Beside a palletizing robot, a beam runs out from the base along one end of each pallet and holds the buffer that stops the pallet's outer corner. Distances y are from the cell's centre line, heights from the floor.

- The base ends in a hollow box of 4 mm steel, open to the beam from y 520 to 745. Its top plate's underside is 176 mm up. Two M8 screws come down through it at y 560 and 700. The box's front wall ends at y 741, and the end plate beyond it is cut out for the beam down to 85.5 mm above the floor.
- The pallet stops 271 mm short of the box's front wall, measured to that wall's inner face.
- The buffer, 171 mm long, is welded to the beam at y 1460, between 94 and 134 mm up.
- At y 1653 two M6 screws, 44 mm apart, come down from a floor support, whose bend needs the beam to end by y 1704.
- A pallet truck may push on the buffer with 1000 N.
- 720 a year.

Buffer and front wall leave 271 − 171 = 100 mm, so the beam is 100 mm wide and bears on the box's front wall when a pallet pushes it. It is standard 100 × 100 × 4 mm hollow section in S235, sawn to length without forming. A height of 90 mm would suit the cut-out in the box's end plate, but 100 × 90 isn't a standard size and can't be sawn from stock. The square beam's underside lies 76 mm up, 9.5 mm below the cut-out's edge, so I ask the end plate's designer to take the cut-out down from 85.5 to 75.5 mm.

The buffer stands about 719 mm beyond the wall's end. A push of 1000 N gives 719 N m over a section modulus of 45,300 mm³, or 16 MPa, and the beam gives way by about 0.3 mm. The inner screw takes 719 / 0.181 = 4 kN, which M8 carries.

The beam is 1183 mm long, from y 520 to 1703, so 225 mm lie inside the box.

No hand reaches a nut inside a closed tube. All four holes in the top wall are therefore made for blind rivet nuts, with a small countersink so that the nuts' heads lie flush and the plates above sit flat.

The part in OpenSCAD (millimetres):

```openscad
// Stop beam. It lies along x: x = 0 is its inner end, at y 520 in the cell, and z = 0 its mid-height, 126 above the floor.

$fn = 96;
eps = 0.01;

BEAM_W = 100;
BEAM_H = 100;
BEAM_WALL = 4;
BEAM_ROOT = 520;
BEAM_END = 1708;
BEAM_SCREWS = [40, 180];
SHOE_T = 4;
SHOE_SCREW_X = 22;
SHOE_SCREW_Y = 55;
RIVET_NUT = [[6, 9], [8, 11]];  // thread, hole

BEAM_L = BEAM_END - BEAM_ROOT - SHOE_T - 1;

module for_rivet_nut(m, wall) {
    r = lookup(m, RIVET_NUT) / 2;
    countersink = 0.5;
    translate([0, 0, -wall - eps])
        cylinder(r = r, h = wall + 2 * eps);
    translate([0, 0, -countersink])
        cylinder(r1 = r, r2 = r + countersink + eps, h = countersink + eps);
}

module rounded_rectangle(w, h, r) {
    offset(r = r)
        square([w - 2 * r, h - 2 * r], center = true);
}

// A length of hollow section along x from 0, w across y and h across z.
module box_tube(w, h, wall, length) {
    rotate([90, 0, 90])
        linear_extrude(height = length)
            difference() {
                rounded_rectangle(w, h, 2 * wall);
                rounded_rectangle(w - 2 * wall, h - 2 * wall, wall);
            }
}

module stop_beam() {
    difference() {
        box_tube(BEAM_W, BEAM_H, BEAM_WALL, BEAM_L);
        for (x = BEAM_SCREWS)
            translate([x, 0, BEAM_H / 2])
                for_rivet_nut(8, BEAM_WALL);
        for (y = [SHOE_SCREW_X, -SHOE_SCREW_X])
            translate([BEAM_END - BEAM_ROOT - SHOE_SCREW_Y, y, BEAM_H / 2])
                for_rivet_nut(6, BEAM_WALL);
    }
}

stop_beam();
```
